If the home sensor of a screw-driven lift fails, something solid has to stop the carriage. This post stands on the carriage and carries an adjustable stop screw, M6 × 35 with a 6 mm high head and a 3 mm locknut.

Datum: the post's axis on the carriage's top face. The carriage has an M6 thread there, 13 mm deep, with a 6.6 mm mouth. Its top face is narrow, reaching 7.5 mm to one side of the axis and 7 mm to the other. A fixed column passes 9 mm away. At home, the drive housing's underside is 74 mm above the carriage; the screw's head must meet it after another 1.5 mm of travel. A stalled motor presses with up to 1,700 N, straight down the axis. Clean room air; no rust near the chamber. 300 a year.

The head has to stand at 72.5 mm, so its 35 mm screw ends 31.5 mm above the carriage. A post 40 mm high therefore holds it by 8.5 mm of thread. The thread is 14 mm deep, which leaves more than 5 mm to screw it further in.

The post is turned from 303, which cuts cleanly and does not rust. Its 14 mm diameter is as much as the narrow top face supports, and it passes the column with 2 mm to spare. The shoulder bears on about 100 mm² of the carriage, so 1,700 N presses with 17 MPa.

An M6 stud, 11 mm long, holds the post down. The thread is relieved for 2 mm under the shoulder so that the shoulder seats fully. Two flats, 12 mm across and 8 mm high, take a spanner at the foot.

CAD program (build123d, mm):

```python
"""Stop post, standing on its stud. z = 0 is the stud's lower end; the carriage's top face, the brief's datum, is at z = 11."""

from dataclasses import dataclass
from build123d import *

UP = (0, 0, 1)
STANDING = (Align.CENTER, Align.CENTER, Align.MIN)
HANGING = (Align.CENTER, Align.CENTER, Align.MAX)
PITCH = {3: 0.5, 4: 0.7, 5: 0.8, 6: 1, 8: 1.25}
FINE_RELIEF = 2
POST_D = 14
POST_H = 40
POST_STUD = 11
POST_TAPPED = 14
POST_FLATS = 12
POST_FLAT_H = 8
STOP_THREAD = 6


@dataclass(frozen=True)
class Holes:
    """Like holes: their mouths, the way that the mouths face, and their sizes."""
    name: str
    mouths: list
    way: tuple
    d: float
    depth: float
    through: bool = False
    thread: int = 0
    thread_depth: float = 0
    ream: float = 0
    ream_depth: float = 0
    counterbore: float = 0
    counterbore_depth: float = 0
    countersink: float = 0


def tapped(name, mouths, way, m, depth, through=False, drilled=0, mouth=0.3):
    deep = depth if through else drilled or depth + 3 * PITCH[m]
    return Holes(name, mouths, way, round(m - PITCH[m] + 0.01, 1), deep, through, thread=m, thread_depth=depth, countersink=mouth and m + 2 * mouth)


POST_HOLES = [tapped("stop screw", [(0, 0, POST_STUD + POST_H)], UP, STOP_THREAD, POST_TAPPED)]
POST_OUTSIDE = [(6, 0, 0.7), (6, POST_STUD), (POST_D, POST_STUD, 0.3), (POST_D, POST_STUD + POST_H, 2)]
POST_RELIEF = (4.6, 6, POST_STUD - FINE_RELIEF, FINE_RELIEF)


def facing(way, points):
    """Places at the points, with their z axes along the way."""
    return [Plane(Vector(point), z_dir=way).location for point in points]


def half_section(outside, inside=None):
    """The closed half section as (radius, height) points, with its chamfers cut."""
    corners = [*outside, *reversed(inside or [(0, outside[0][1]), (0, outside[-1][1])])]
    spots, points = [Vector(corner[0] / 2, corner[1]) for corner in corners], []
    for k, (corner, spot) in enumerate(zip(corners, spots)):
        neighbours = (spots[k - 1], spots[(k + 1) % len(spots)])
        points += [spot + (other - spot).normalized() * corner[2] for other in neighbours] if len(corner) > 2 else [spot]
    return [(point.X, point.Y) for point in points]


def turn(outside, inside=None, mode=Mode.ADD):
    with BuildSketch(Plane.XZ) as sketch:
        Polygon(*half_section(outside, inside), align=None)
    revolve(sketch.sketch, Axis.Z, mode=mode)


def groove(floor, mouth, z, width):
    small, large = sorted((floor, mouth))
    turn([(large, z), (large, z + width)], [(small, z), (small, z + width)], Mode.SUBTRACT)


def sink(d, depth, lead_in=0):
    """A flat-bottomed hole down from the current places."""
    Cylinder(d / 2, depth, align=HANGING, mode=Mode.SUBTRACT)
    if lead_in:
        Cone(d / 2, d / 2 + lead_in, lead_in, align=HANGING, mode=Mode.SUBTRACT)


def drill(sets):
    for holes in sets:
        with Locations(*facing(holes.way, holes.mouths)):
            for d, depth in ((holes.d, holes.depth), (holes.thread, holes.thread_depth), (holes.ream, holes.ream_depth), (holes.counterbore, holes.counterbore_depth)):
                if d:
                    sink(d, depth)
            if holes.countersink:
                Cone(holes.d / 4, holes.countersink / 2, holes.countersink / 2 - holes.d / 4, align=HANGING, mode=Mode.SUBTRACT)


def flats(across, z, height, sides=(-1, 1)):
    """Spanner or set-screw flats, square to x."""
    with Locations(*[(side * (across / 2 + 10), 0, z) for side in sides]):
        Box(20, 40, height, align=STANDING, mode=Mode.SUBTRACT)


with BuildPart() as part:
    turn(POST_OUTSIDE)
    groove(*POST_RELIEF)
    flats(POST_FLATS, POST_STUD, POST_FLAT_H)
    drill(POST_HOLES)

result = part.part
```
